The charging port of a small thrown ball needs a stopper that also works the power switch behind it, so that owners only uncover the port to charge.

Datum: ball centre, port facing +x. The wall runs from radius 31.6 to 34 mm. The opening is 13 × 12 mm (y by z) with 2.5 mm corners, centred at z = −10.7. Around it is a recess of 15.2 × 14.2 mm, 0.8 mm deep, with a fingernail notch at one side.

The switch sits under a circuit board whose edge reaches x = 24, between z = −11.2 and −10. Its button ends at x = 24.1, y = 0, z = −12, and trips at 2.2 N. It must not be held down at rest. A thumb should work it without hunting for the spot, and a landing must not throw the stopper out. The outside should be flush with the ball, and the part clear. It comes out and goes back at every charge. 10,000 a year.

It has to flex at every press and every charge, so I press it in clear silicone of 50 Shore A.

A 0.8 mm flange fills the recess flush with the ball. The neck is 0.1 mm larger than the opening, and a bead standing out 0.6 mm snaps behind the wall and holds it in. The bead is soft enough to strip off the mould without a slide.

Behind the flange the body is hollow, and its 1.1 mm skin is the push-button. A plunger reaches from the skin to within 0.5 mm of the switch, so nothing presses at rest. A thin straight pin in this rubber could buckle, so the plunger is a cone: 3 mm at the tip, flaring by 12° a side to about 5.6 mm at the skin. The top 0.7 mm of a full round tip would strike the board's edge once the button has moved 0.1 mm, and a switch of this kind needs about 0.2 mm. So the last 1 mm of the plunger has a flat on top at z = −11.5, 0.3 mm below the board. At 2.2 N the tip sees only 0.44 MPa. I expect a thumb to need 5 to 20 N, to be tried on first samples.

CAD program (build123d, mm):

```python
"""Bung. In the small ball's own axes: flush outside, with a bead behind the wall; its skin carries a conical plunger."""

from build123d import *

SMALL_R, SMALL_WALL = 34, 2.4
SMALL_ROOM_R = SMALL_R - SMALL_WALL
SMALL_BOARD_R, SMALL_BOARD, SMALL_TOP = 24, 1.2, -10
SMALL_UNDER = SMALL_TOP - SMALL_BOARD
PORT, PORT_CORNER, PORT_Z = (13, 12), 2.5, -10.7  # takes a USB Type-C plug's 12.35 x 6.5 body
BUNG_FLANGE = 1
BUNG_SINK = 0.8
BUNG_BEAD = 0.6
BUNG_WALL = 1.1
SWITCH_TIP, PLUNGER_D, PLUNGER_FLARE, PLUNGER_PLAY, PLUNGER_Z = SMALL_BOARD_R + 0.1, 3, 12, 0.5, SMALL_UNDER - 0.8  # the bung is also the main switch's key
TIP_FLAT, TIP_GAP = 1, 0.3  # the plunger's end is flat on top, to pass under the board


def dome(outer, inner=0):
    """Half a ball above z = 0, hollow if it has an inner radius."""
    with BuildPart() as part:
        with BuildSketch(Plane.XZ):
            Circle(outer)
            if inner:
                Circle(inner, mode=Mode.SUBTRACT)
            Rectangle(outer, outer, align=Align.MIN, mode=Mode.INTERSECT)
        revolve(axis=Axis.Z)
    return part.part


def port_layer(grow, inner, outer, size=PORT, aside=0):
    """The port's outline, grown by so much, drawn along x between two spheres about the small ball's centre."""
    with BuildPart() as part:
        with BuildSketch(Plane.YZ):
            with Locations((aside, PORT_Z)):
                RectangleRounded(size[0] + 2 * grow, size[1] + 2 * grow, PORT_CORNER + grow)
        extrude(amount=2 * SMALL_R)
        add(dome(outer, inner), rotation=(180, 0, 180), mode=Mode.INTERSECT)
    return part.part


with BuildPart() as part:
    add(port_layer(BUNG_FLANGE, SMALL_R - BUNG_SINK, SMALL_R))
    add(port_layer(0.05, SMALL_ROOM_R - 1, SMALL_R - BUNG_SINK / 2))
    add(port_layer(BUNG_BEAD, SMALL_ROOM_R - 0.8, SMALL_ROOM_R))
    add(port_layer(-BUNG_WALL, SMALL_BOARD_R, SMALL_R - BUNG_WALL), mode=Mode.SUBTRACT)
    with BuildSketch(Plane.YZ.offset(SWITCH_TIP + PLUNGER_PLAY)):
        with Locations((0, PLUNGER_Z)):
            Circle(PLUNGER_D / 2)
    extrude(amount=SMALL_R - SWITCH_TIP, taper=-PLUNGER_FLARE)
    with Locations((SWITCH_TIP + PLUNGER_PLAY + TIP_FLAT, 0, SMALL_UNDER - TIP_GAP)):
        Box(PLUNGER_D, 2 * PLUNGER_D, PLUNGER_D, align=(Align.MAX, Align.CENTER, Align.MIN), mode=Mode.SUBTRACT)
    Sphere(SMALL_R, rotation=(0, 0, 180), mode=Mode.INTERSECT)

result = part.part
```
